- Grips table tennis balls and throws them: the running surface of a small launch wheel.
- Datum: wheel axis.
- Hub: nylon, with a seat 38 mm across and 12 mm wide, between lips that stand 0.75 mm high.
- The finished surface must run true at a radius of 23 mm, because a pad opposite is set to a 38 mm gap for a 40 mm ball.
- Contact: a nip of up to 14 N and about 4 N of drive at each ball, with slip, up to 100 times a minute.
- Speed: up to 12,000 rpm with no ball.
- It must neither creep on the hub nor lift off it.
- Dry indoor air, some dust.
- 500 a year.

The ball starts from rest against a running wheel, so the surface must grip and stand slip: natural rubber of 70 Shore A. The shape is a plain ring 12 mm wide, which fits the seat between the lips. I cut it from 12 mm sheet, as 500 a year don't call for a mould.

Spin tries to lift the ring. At 12,000 rpm its mean radius of 21 mm runs at 26 m/s, and the hoop stress is 1,100 x 26² = 0.75 MPa. I cut the bore to 34 mm, so the ring is stretched 12% onto the 38 mm seat. The stretch fades outward, to 9.3% at the mean radius. At a modulus of about 5 MPa that gives 0.47 MPa, enough up to about 9,500 rpm; adhesive covers the rest, a pull of 0.06 MPa on the bond at top speed, and stops creep.

The ring is cut 46 mm outside. Stretching brings it to about 49 mm, which leaves 1.5 mm a side to true down to 46 on the hub. That also removes the slant a die leaves in thick rubber.

CAD program (build123d, mm):

```python
"""Tread. 70 Shore A, with its bore as cut. Stretched on, it grips the hub up to about 9,500 of its 12,000 rpm; it is bonded with primer and cyanoacrylate, and trued to size on the hub."""

from build123d import *

WHEEL_D = 46
WHEEL_W = 14
TREAD_BORE, WHEEL_LIP = 34, (1, 0.75)  # the tread is stretched 12% onto the hub, between two lips
TREAD_W = WHEEL_W - 2 * WHEEL_LIP[0]
outside = WHEEL_D
bore = TREAD_BORE
thickness = TREAD_W

with BuildPart() as ring:
    with BuildSketch():
        Circle(outside / 2)
        Circle(bore / 2, mode=Mode.SUBTRACT)
    extrude(amount=thickness)

result = ring.part
```
